At the top of a humanoid robot's spine, a part is needed that joins the spine to the two upright plates carrying the arms. The spine is a square aluminium tube, 76.2 mm outside with a 4.8 mm wall. Measured from its axis and top end, the arm plates' inner faces are 86.95 mm to either side, and each takes two M5 screws, 70 mm ahead and 40 behind, 4.8 mm up. M6 screws come through the tube's two side walls, 20 mm ahead and behind, 12.5 mm below its end. Both arms stretched forward tilt the joint with about 70 N m. Three cables rise through a 26 mm grommet 16 mm behind the axis. A circuit board stands on top on four M3 screws, 68 × 62 mm apart, centred 36 mm ahead. Two M4 stand-offs in front and two behind, 22 mm off the middle and 4.8 mm up, hold the body shells; their feet stand 85 mm ahead of the axis and 55 behind. Twelve a year.

The 70 N m have to pass from a wide yoke into a tube only 76 mm across. A plate that sits on the tube's end with a plug reaching inside does this without welding, so the yoke can be taken off again.

Plate and plug are milled in one piece from 6061-T6. The plug is 66.3 mm square, 0.3 mm less than the tube's bore, and 25 mm deep. That leaves room for four M6 threads, more than 10 mm long, at mid-depth. Through screws 40 mm apart on two sides, 70 N m is about 875 N on each.

The plate is 9.53 mm thick, 140 mm long and 173.9 mm wide, so the arm plates land directly on its machined edges. The thickness takes M5 and M4 threads in the edges, and blind M3 holes for the board. The 26 mm cable hole goes down through plate and plug, and still leaves 4 mm of plug behind it.

The model, in FreeCAD:

```python
"""Yoke base.

Drawn where it sits in the robot: z = 0 is the floor and ahead is -x. The spine's axis is at x = -10, y = 0, and its top end at z = 870.
"""

import FreeCAD as App
import Part
from FreeCAD import Vector

SHOULDER_Y = 205
WASHER = 1.52
BEARING_W = 4
LIP = 0.8

# the shoulder module's stations along its axis from the output face
Z_ROLLER, ROLLER_W, CUP_L, SPLINE_W, FLANGE_T = 6.5, 10, 20, 6.5, 4
Z_BOSS = Z_ROLLER + ROLLER_W + WASHER
Z_PLATE = Z_BOSS + CUP_L + SPLINE_W
Z_CASE = Z_PLATE + BEARING_W + LIP
Z_MOUNT = Z_CASE + 1.2 + FLANGE_T

SHOULDER_NECK = 54
SPINE, SPINE_WALL, SPINE_X, PLUG, FRAME_T = 76.2, 4.8, -10, 25, 9.53
YOKE_BOTTOM = 870
YOKE_X = (-95, 45)
YOKE_SIDE = 9.53
YOKE_Y = SHOULDER_Y - SHOULDER_NECK - Z_MOUNT - YOKE_SIDE  # inside of the side plates
YOKE_SCREWS = (-80, 30)
POST_Y = 22
HUB_SCREWS = [(x, y) for x in (-80, -12) for y in (-31, 31)]

X, Y, Z = Vector(1, 0, 0), Vector(0, 1, 0), Vector(0, 0, 1)
PITCH = {3: 0.5, 4: 0.7, 5: 0.8, 6: 1}
CORE = {3: 2.5, 4: 3.3, 5: 4.2, 6: 5}


def tapped(at, along, m, length):
    """The cutter of a blind tapped hole for a screw that goes in by that length. It ends in the drill's point."""
    at, d = Vector(*at), CORE[m]
    thread = round(length + 1.5 * PITCH[m] + 0.15, 1)
    depth = round(thread + 1.5 * PITCH[m] + 0.15, 1)
    return Part.makeCylinder(m / 2, thread, at, along).fuse([
        Part.makeCylinder(d / 2, depth - thread, at + along * thread, along),
        Part.makeCone(d / 2, 0, 0.3 * d, at + along * depth, along),
    ])


PLUG_SIDE = SPINE - 2 * SPINE_WALL - 0.3
SPINE_SCREWS = [(SPINE_X + x, side, YOKE_BOTTOM - PLUG / 2) for x in (-20, 20) for side in (1, -1)]
TRUNK_HOLE = 26
TRUNK_X = SPINE_X + 16


def plug_holes():
    return [tapped((x, side * PLUG_SIDE / 2, z), Y * -side, 6, 9) for x, side, z in SPINE_SCREWS]


def edge_holes(z):
    return [tapped((x, side * YOKE_Y, z), Y * -side, 5, 20 - YOKE_SIDE) for x in YOKE_SCREWS for side in (1, -1)]


def yoke_base_holes():
    middle = YOKE_BOTTOM + FRAME_T / 2
    return [*plug_holes(), *edge_holes(middle),
            *(tapped((x, y, YOKE_BOTTOM + FRAME_T), Z * -1, 3, 6) for x, y in HUB_SCREWS),
            *(tapped((YOKE_X[way > 0], y, middle), X * -way, 4, 8) for way in (1, -1) for y in (-POST_Y, POST_Y))]


plate = Part.makeBox(YOKE_X[1] - YOKE_X[0], 2 * YOKE_Y, FRAME_T, Vector(YOKE_X[0], -YOKE_Y, YOKE_BOTTOM))

plug = Part.makeBox(PLUG_SIDE, PLUG_SIDE, PLUG, Vector(SPINE_X - PLUG_SIDE / 2, -PLUG_SIDE / 2, YOKE_BOTTOM - PLUG))
plug = plug.makeFillet(5, [e for e in plug.Edges if e.BoundBox.ZLength > PLUG / 2])
plate = plate.fuse(plug).removeSplitter()

trunk = Part.makeCylinder(TRUNK_HOLE / 2, PLUG + FRAME_T + 2, Vector(TRUNK_X, 0, YOKE_BOTTOM - PLUG - 1))
plate = plate.cut([trunk, *yoke_base_holes()])

result = plate.removeSplitter()
Part.show(result)
```
